- Closes the motor chamber in the front of a painting robot's turret. Datum: the turret's turning axis, on its flat front face.
- The face is a disc of 320 mm diameter, centred 15 mm above the datum. The arm's slot cuts it off 112 mm below the datum, and below the datum it ends 116 mm to the left. Its opening runs 92 mm to each side, 82 mm down and 152 mm up.
- Cables loop over the motor and need 25 mm of free height in front of the face.
- A lifting eye with a 30 mm collar stands 118 mm to the right and 77 mm down. Its ring is 54 mm across and 12 mm thick, and stands upright, square to the face.
- The robot's arm turns about a horizontal axis 265 mm below the datum and 15 mm in front of the face. Its wall-side face lies 82 mm from its centre line. From straight out it leans up and back by 52°, and by 60° while its buffer gives.
- Inside: purge air at up to 0.06 bar, which must not leak. Outside: solvent and overspray.
- 300 a year.

The arm decides the shape. A square lower edge would be hit before 52° of lean, so that edge is bevelled, falling 38 mm over 68 mm. The inside follows the bevel.

At 300 a year a hollow, drafted shell suits sand casting in A356. The cover stands 45 mm high with a 7 mm front wall, which leaves 38 mm for the cables over the motor. Its foot is 230 mm wide, so it overlaps the opening by 23 mm at each side. That gives a broad land for liquid gasket.

Air pressure pushes with only about 0.006 × 184 × 234 = 260 N. The screws are there to keep the gasket closed: twelve M6, mostly 59 to 72 mm apart. Each sits in a drafted scoop on a 9 mm flange, with a 2 mm spot face to give the head a flat seat in the cast skin. The lower corners are cut back, which clears the lifting eye while its ring stands upright. Turned towards the cover, the ring would reach about 4 mm into the flange, so it is set upright before the cover goes on, with a shim under its collar if need be.

The part in build123d (millimetres):

```python
"""Swivel cover. x points to the right, y up and z forward, away from the wall. The brief's datum lies at (0, 0, 405)."""

import math
from dataclasses import dataclass
from functools import cache
from build123d import *

def polar(radius, angle, centre=(0, 0)):
    return centre[0] + radius * math.cos(math.radians(angle)), centre[1] + radius * math.sin(math.radians(angle))


def both_sides(*points):
    """Points of the right half, then their mirror images in reverse: an outline or a pattern, symmetric in x."""
    return [*points, *((-p[0], *p[1:]) for p in reversed(points) if p[0])]


@dataclass
class Level:
    """A level z of a plane, and the way (+1 or -1 along its normal) that the face looks."""
    plane: Plane
    z: float
    way: int = 1

    def at(self, x=0.0, y=0.0, out=0.0):
        return self.plane.location * Pos(x, y, self.z + self.way * out) * Rot(0, 90 - 90 * self.way, 0)

    def lower(self, depth):
        return Level(self.plane, self.z - self.way * depth, self.way)


@dataclass
class Screws:
    """A set of screws. seat: what the heads bear on; grip: from there to the thread; sink: depth of the counterbore."""
    size: int
    length: int
    grip: float
    seat: Level
    points: list
    sink: float = 0
    kind: str = "Cap screw"
    run_out: float = 0  # tapped so much deeper, where holes break through
    way: float = 0  # drilled so deep, where the hole is a way for grease
    spot: float = 0  # spot-faced so wide, where only a thicker cutter is long enough

    @property
    def pitch(self):
        return 1.5 if self.kind == "Plug" else PITCH[self.size]

    @property
    def core(self):
        return self.size - (self.pitch if self.kind != "Dowel" else 0.1 if self.size <= 13 else 0.25)

    @property
    def thread_depth(self):
        return self.length - self.grip + self.run_out + (0.5 if self.kind == "Dowel" else 2 * self.pitch)

    @property
    def drill_depth(self):
        return self.way or self.thread_depth + (0.6 if self.kind == "Dowel" else 2 * self.pitch)


XY = Plane.XY
YZ = Plane.YZ
DRAFT = 1
SPOT_DEPTH = 2  # of the spot faces in the covers' cast skin
PITCH = {3: 0.5, 4: 0.7, 5: 0.8, 6: 1.0, 8: 1.25, 10: 1.5, 12: 1.75, 16: 2.0, 20: 2.5}
CLEARANCE = {3: 3.4, 4: 4.5, 5: 5.5, 6: 6.6, 8: 9, 10: 11, 12: 13.5, 16: 18}
HEAD = {3: 5.5, 4: 7, 5: 8.5, 6: 10, 8: 13, 10: 16, 12: 18, 16: 24}  # ISO 4762
TURRET_FRONT = Level(XY, 405)
WALL = 7
SWIVEL_COVER_HEIGHT, SWIVEL_COVER_FLANGE, SWIVEL_COVER_CREASE = 45, 9, -40
SWIVEL_COVER_FOOT = both_sides((80, -104, 14), (115, -42, 30), (115, 122, 24), (60, 170, 110))
SWIVEL_COVER_TOP = both_sides((76, -100, 14), (108, -42, 30), (108, 102, 24), (52, 152, 110))
SWIVEL_COVER_ROOM = both_sides((60, -70, 12), (88, -30, 20), (88, 134, 50))
SWIVEL_COVER_SCREWS = Screws(6, 20, SWIVEL_COVER_FLANGE, Level(XY, 414), both_sides((48, -93), (96, -54), (105, 4), (105, 66), (93, 129), (36, 160)), SPOT_DEPTH)


def outline(corners, grow=0.0):
    """A face on XY through corners (x, y) or (x, y, radius), grown all round."""
    points = [Vector(*c[:2]) for c in corners]
    if sum(a.cross(b).Z for a, b in zip(points, points[1:] + points[:1])) < 0:
        return outline(corners[::-1], grow)
    ends = []
    for k, point in enumerate(points):
        into, away = (point - points[k - 1]).normalized(), (points[(k + 1) % len(points)] - point).normalized()
        turn = math.atan2(into.cross(away).Z, into.dot(away))
        outward = (into + away).normalized().cross(Vector(0, 0, 1))
        point += outward * (grow / math.cos(turn / 2))
        radius = max(corners[k][2] + math.copysign(1, turn) * grow, 2) if corners[k][2:] and corners[k][2] else 0
        run, sag = radius * abs(math.tan(turn / 2)), math.copysign(radius * (1 / math.cos(turn / 2) - 1), turn)
        ends.append((point - into * run, point - outward * sag, point + away * run))
    with BuildSketch() as sketch:
        with BuildLine():
            for k, (start, middle, end) in enumerate(ends):
                Line(ends[k - 1][2], start)
                if (end - start).length > 1e-6:
                    ThreePointArc(start, middle, end)
        make_face()
    return sketch.face()


def prism(sketch, plane, start, end, taper=0, mode=Mode.ADD):
    """Extrudes a sketch from one level of a plane to another."""
    face = plane.offset(start) * sketch
    return extrude(face if end > start else -face, abs(end - start), taper=taper, mode=mode)


def holes(places, corners):
    tool = Solid.revolve(Plane.XZ * outline(corners), 360, Axis.Z)
    add([place * tool for place in places], mode=Mode.SUBTRACT)


def seats(screws, frame=Location()):
    """Where the heads sit, seen from a piece that is placed at frame in its link."""
    return [frame.inverse() * screws.seat.at(*point) for point in screws.points]


def spot_face(screws):
    return screws.spot or {"Eye bolt": 36, "Standoff": 14, "Long tie post": 14, "Plug": screws.size + 7, "Set screw": 2 * screws.size + 2}.get(screws.kind) or HEAD[screws.size] + 1


def clearance_holes(screws, frame=Location()):
    r = (screws.size if screws.kind == "Dowel" else CLEARANCE[screws.size]) / 2
    above = [(r, 0), (spot_face(screws) / 2, 0), (spot_face(screws) / 2, screws.sink), (0, screws.sink)] if screws.sink else [(r, 0), (0, 0)]
    holes(seats(screws, frame), [(0, -screws.grip), (r, -screws.grip), *([(r, 8), (0, 8)] if screws.kind == "Dowel" else above)])


def slot(length, width, centre=(0, 0), angle=0):
    with BuildSketch() as sketch:
        with Locations(centre):
            SlotOverall(length, width, rotation=angle)
    return sketch.face()


def cover_bevel(drop):
    """Takes off the swivel cover's lower edge, where the lower arm leans back."""
    top, low = TURRET_FRONT.z + SWIVEL_COVER_HEIGHT - drop, SWIVEL_COVER_FOOT[0][1] - 4
    prism(outline([(SWIVEL_COVER_CREASE, top), (SWIVEL_COVER_CREASE, top + 20), (low, top + 20), (low, top - 38)]), YZ, -130, 130, mode=Mode.SUBTRACT)


@cache
def swivel_cover_body():
    foot, top = TURRET_FRONT.z, TURRET_FRONT.z + SWIVEL_COVER_HEIGHT
    with BuildPart() as body:
        loft([XY.offset(foot) * outline(SWIVEL_COVER_FOOT), XY.offset(top - 3) * outline(SWIVEL_COVER_TOP, 2), XY.offset(top) * outline(SWIVEL_COVER_TOP, -1)], ruled=True)
        cover_bevel(0)
        for x, y in SWIVEL_COVER_SCREWS.points:
            angle = math.degrees(math.atan2(y - 30, x))
            prism(slot(50, 22, polar(16, angle, (x, y)), angle), XY, top + 1, foot + SWIVEL_COVER_FLANGE + SPOT_DEPTH, 2 * DRAFT, Mode.SUBTRACT)
    return body.part


@cache
def swivel_cover_room():
    with BuildPart() as room:
        prism(outline(SWIVEL_COVER_ROOM), XY, TURRET_FRONT.z, TURRET_FRONT.z + SWIVEL_COVER_HEIGHT - WALL, 3 * DRAFT)
        cover_bevel(WALL + 1)
    return room.part


body = swivel_cover_body()
room = swivel_cover_room()
screws = SWIVEL_COVER_SCREWS

with BuildPart() as piece:
    add(body)
    add(room, mode=Mode.SUBTRACT)
    clearance_holes(screws)

result = piece.part
```
